Pushing up a hoist's boom, this rod joins a ram's piston to a 20 mm bolt between two lugs 34 mm apart. The bolt's centre is 542 mm above the piston's upper face, from which an M16 stud stands up 20 mm. The guide and rubber seals in the ram's cap will be made to suit the rod and are pushed on over its top end. The thrust is 91 kN with the ram closed, 692 mm between its end bolts, and 48 kN fully out, at 1,142 mm. The rod is exposed to grit and damp. 4,000 a year.

Buckling with the ram fully out sets the diameter. Treating all 1,142 mm as rod, which is on the safe side, a 32 mm bar holds π² x 210,000 x 51,100 / 1,142² = 81 kN against 48 kN. A 28 mm bar would hold only 48 kN. The 32 mm bar also fits the lugs with 1 mm on each side.

C45 bar is ground and hard chromed, 31.94 mm in finished diameter, for the seals and against rust and grit. The 20.5 mm cross hole is drilled before plating. Its centre is 22 mm from the end. Its rounded rims leave 30 mm of width on the bolt, so bearing is 91 kN / (20 x 30) = 152 MPa. A bar through this hole also holds the rod while the piston is tightened.

The top end tapers to about 31 mm over 2 mm, so it enters the seals without cutting them. Sharp rims on the cross hole would cut them as they pass over it, so these rims are rounded to 1 mm and polished before plating. The foot is tapped M16, 24 mm deep, for the 20 mm stud.

The model, in CadQuery:

```python
"""Rod."""

import cadquery as cq

PIVOT_HOLE = 20.5
RIM_R = 1  # the cap's seals pass over the cross hole's rims, which are polished before plating
ROD_D = 32
ROD_END = 22
CLOSED = 692
FLOOR = 60
PISTON_L = 90
STUD_D = 16
STUD_L = 20
PLAY = 0.06
ROD_L = CLOSED + ROD_END - FLOOR - PISTON_L


def turned(profile):
    """A solid of revolution about z, from (diameter, z) corners."""
    return (
        cq.Workplane("XZ")
        .polyline([(d / 2, z) for d, z in profile])
        .close()
        .revolve(360, (0, 0, 0), (0, 1, 0))
    )


ROD = [(ROD_D - PLAY, 0), (ROD_D - PLAY, ROD_L - 2), (ROD_D - 0.95, ROD_L)]  # its tip leads the cap's seals on

rod = (
    turned([(0, 0), *ROD, (0, ROD_L)])
    .faces("<Z").workplane(origin=(0, 0, 0))
    .hole(STUD_D, STUD_L + 4)  # M16
    .faces("<Z").workplane(origin=(0, 0, 0))
    .hole(STUD_D - 2, STUD_L + 10)
)
pivot = (
    cq.Workplane("XZ", origin=(0, 0, ROD_L - ROD_END))
    .circle(PIVOT_HOLE / 2)
    .extrude(ROD_D, both=True)
)

result = rod.cut(pivot).edges("<Y or >Y").fillet(RIM_R)
```
